- Anchors the upper end of a gas spring inside a mower's front hood, which is 2 mm sheet.
- Datum: the outer corner where the hood's flat top meets its nose. The nose falls forward at 53° to the horizontal.
- The spring's pin, an M6 shoulder screw, lies 81.5 mm behind the datum and 77.6 mm below it.
- With the hood shut, the spring runs forward and down from the pin at 27° to the horizontal. As the hood opens it swings away from the top.
- Spring force 400 N. Its axis runs 8 mm to one side of the anchor's middle plane; its tube is 18 mm thick and begins 20 mm from the pin.
- The anchor must not dent or tear the sheet.
- Outdoors, under the hood; 100 a year.

A lug on the top sheet alone would push 400 N into 2 mm steel on a 76 mm lever, and the sheet would bulge. So the anchor is a rib in the corner, welded to both faces: 110 mm along the top and 79 mm along the nose. Each sheet then braces the other. The rib is cut off at the corner itself, to clear the bend.

From there an ear reaches down to the pin, with a 6.2 mm hole for the screw. At its neck, some 34 mm wide, the spring's push adds about 11 MPa in the rib's plane, and its 8 mm offset up to about 30 MPa across it.

The spring's tube is so thick that it overlaps the rib's plane. The lower edge is therefore cut back well above the shut spring, its closest position, and the tube passes freely.

The rib is 4 mm S235, thick enough to keep the ear stiff against the 8 mm offset. It is laser-cut flat and powder coated with the hood.

The model, in CadQuery:

```python
"""Hood rib. Stands in the corner between nose and top, and spreads the gas spring's push over both; it is cut back for the spring's tube.
x runs to the rear and z up; the datum, the hood's outer corner, lies at x = -453, z = 688, and y = 0 is the rib's middle plane."""

import math
import cadquery as cq

HOOD_T = 2
FRONT_TOP = 688
BROW_X = -453
CHIN_X = -625
CHIN_Z = 456
HINGE_D = 8
GAS_HEAD = (303, 31)  # radius and angle from the hinge: the head lies past centre, so the spring holds the shut hood down
GAS_LUG_T = 4
HOOD_RIB = (200, 120)


def polar(radius, angle, about=(0, 0)):
    return about[0] + radius * math.cos(math.radians(angle)), about[1] + radius * math.sin(math.radians(angle))


def on(place, *point):
    return place.toWorldCoords(point).toTuple()


NOSE_UP = cq.Vector(BROW_X - CHIN_X, 0, FRONT_TOP - CHIN_Z)
NOSE = cq.Plane((CHIN_X, 0, CHIN_Z), NOSE_UP, (-NOSE_UP.z, 0, NOSE_UP.x))  # on the nose's lower edge: x up the nose, z out of it
HINGE_AT = on(NOSE, -HINGE_D / 2 - 1, 0, HINGE_D / 2)
GAS_HEAD_AT = polar(*GAS_HEAD, HINGE_AT[::2])

(x, z), under = GAS_HEAD_AT, FRONT_TOP - HOOD_T
low, high = [on(NOSE, up, 0, -HOOD_T)[::2] for up in (HOOD_RIB[0], NOSE_UP.Length - 10)]
rib = (
    cq.Workplane("XZ")
    .polyline([
        low,
        on(NOSE, HOOD_RIB[0], 0, -HOOD_T - 8)[::2],
        (x - 12, z + 22),
        (x - 12, z - 12),
        (x + 12, z - 12),
        (BROW_X + HOOD_RIB[1], under),
        (BROW_X + 10, under),
        high,
    ])
    .close()
    .moveTo(x, z)
    .circle(6.2 / 2)
    .extrude(GAS_LUG_T / 2, both=True)
)
for corner_x, corner_z, radius in ((x - 12, z + 22, 8), (x - 12, z - 12, 10), (x + 12, z - 12, 10)):
    rib = rib.edges("|Y").edges(cq.selectors.NearestToPointSelector((corner_x, 0, corner_z))).fillet(radius)

result = rib
```
